- Hangs a powered hoe arm behind a field robot's cross beam. One part must serve the left and the right arm.
- Datum: the arm's upright swing axis, at the drive's mounting face; x forward, z up.
- Drive: 104 mm in diameter, standing on the carrier with its output pointing down. Spigot 74 mm, six M5 on a 92 mm circle.
- Beam: 60 mm high, rear face at x = 76, middle at z = 86. Four M8 bolts pass above and below it, 70 mm apart in height and 96 mm across, from a plate on its front.
- Two 4 mm side webs, 116 mm apart inside, will brace the corner, 120 mm along and 128 mm up.
- An M8 stop pin hangs below, 64 mm from the axis and 40° forward of the crosswise line, on the side toward the robot's middle.
- Load: up to 150 N backward in a jam, 624 mm below the datum; 80 N m peak from the drive.
- Outdoors. 200 a year.

A shelf for the drive and an upright against the beam make an L, so one bent plate does the job. It is 6 mm 5052-H32, laser-cut, with a 9 mm inside radius that this alloy bends without cracking.

A jam gives 150 N × 0.624 m = 94 N m at the bend. Over a 136 mm width (816 mm³) the bare plate would see 115 MPa. That is safe but springy, so the plate is wide enough to carry the two webs, which take most of the bending.

The shelf has a 74 mm bore and six 5.5 mm holes. It runs 60 mm behind the axis, beyond the webs' toes. The upright rises to z = 135, 14 mm above the top bolts. Its four 10.5 mm holes take clinch nuts, so the clamp bolts need no spanner behind the plate. The stop pin's 8.5 mm hole is cut on both sides of the middle, which makes the carrier fit either hand.

The part in CadQuery (millimetres):

```python
"""Arm carrier."""

from math import cos, radians, sin
import cadquery as cq

TUBE_H = 30
RAIL_HALF = 385
PLATE_T, PLATE_R = 6, 9
BEAM_X = RAIL_HALF + PLATE_T + TUBE_H / 2
BEAM_Z = 680
SWING_X = 315
STRIKE_Z = 500
STRIKE_DROP = 80
SWING_OUT = 7
SWING_IN = 87
JOINT_PCD = 92
JOINT_PILOT = 74
OUTPUT_Z = 14
SWING_FACE = STRIKE_Z + STRIKE_DROP + OUTPUT_Z
BRACKET_W, CLAMP_BOLTS, CLAMP_NUT_HOLE, CARRIER_TAIL = 136, (70, 96), 10.5, 60
CARRIER_BACK, CARRIER_TOP = BEAM_X - TUBE_H / 2 - SWING_X, BEAM_Z - SWING_FACE + CLAMP_BOLTS[0] / 2 + 14
SWING_BUFFER_R = 64
SWING_BUFFER = (SWING_BUFFER_R * sin(radians(SWING_IN - SWING_OUT) / 2), SWING_BUFFER_R * cos(radians(SWING_IN - SWING_OUT) / 2))  # ahead and inboard of the axis


def joint_seat(body):
    """The pilot bore and six screw holes that take a joint unit."""
    return (
        body.copyWorkplane(cq.Workplane("XY"))
        .hole(JOINT_PILOT)
        .copyWorkplane(cq.Workplane("XY"))
        .polarArray(JOINT_PCD / 2, 90, 360, 6)
        .hole(5.5)
    )


part = (
    cq.Workplane("XZ")
    .polyline([
        (-CARRIER_TAIL, -PLATE_T),
        (CARRIER_BACK, -PLATE_T),
        (CARRIER_BACK, CARRIER_TOP),
        (CARRIER_BACK - PLATE_T, CARRIER_TOP),
        (CARRIER_BACK - PLATE_T, 0),
        (-CARRIER_TAIL, 0),
    ])
    .close()
    .extrude(BRACKET_W / 2, both=True)
)
part = part.edges("|Y and >X and <Z").fillet(PLATE_R + PLATE_T)
part = part.edges(cq.selectors.NearestToPointSelector((CARRIER_BACK - PLATE_T, 0, 0))).fillet(PLATE_R)
part = part.edges("|Z and <X").fillet(8)

part = (
    part.copyWorkplane(cq.Workplane("XY"))
    .pushPoints([(SWING_BUFFER[0], way * SWING_BUFFER[1]) for way in (1, -1)])  # one for the left hoe, one for the right
    .hole(8.5)
)
part = joint_seat(part)
part = (
    part.copyWorkplane(cq.Workplane("YZ", origin=(CARRIER_BACK, 0, BEAM_Z - SWING_FACE)))
    .rarray(CLAMP_BOLTS[1], CLAMP_BOLTS[0], 2, 2)
    .hole(CLAMP_NUT_HOLE)
)

result = part
```
